- Left-hand grip of a tricycle's handlebar, for a rider whose hand rests there for the whole ride.
- Bar: coated steel tube, 22.2 mm outside, with a straight end 240 mm long. A brake lever's clamp shares that straight and must stay within reach of the fingers.
- A plug closes the bar's end, with a rim 31 mm across.
- Loads: 200 N down when the rider leans on it to get up, and twisting and pulling by hand. It must not creep along the bar.
- Sweat, rain, sun and cold hands.
- Number: 1,500 a year.

The hand wants something soft, warm and thick enough to hold without squeezing. Foam rubber does all three, and as the grip has one section from end to end, it can simply be cut from extruded tube with no mould.

The bore is 21.5 mm, 0.7 mm under the bar. The foam is stretched as it goes on, but that stretch alone doesn't hold it. Even a firm foam with a modulus of 1 N/mm² presses on the bar with only about 0.01 N/mm², or 94 N over the whole bore. At a friction of 0.5 it slips at some 47 N along the bar or 0.5 N m of twist, and a hand exceeds both. So the grip is glued to the bar over its whole length with handlebar grip glue, which lets it slide on wet and then sets. A worn grip is slit and peeled off. The wall is 4.75 mm, which brings the outside to 31 mm, flush with the end plug's rim, so there is no step under the palm.

A length of 130 mm takes a broad gloved hand with some room to shift, and leaves 110 mm of the straight for the lever's clamp.

The part in CadQuery (millimetres):

```python
"""Long grip."""

import cadquery as cq

GRIP_D, GRIP_WALL = 31, 4.75
LONG_GRIP = 130

result = (
    cq.Workplane("XY")
    .circle(GRIP_D / 2)
    .circle(GRIP_D / 2 - GRIP_WALL)
    .extrude(LONG_GRIP)
)
```
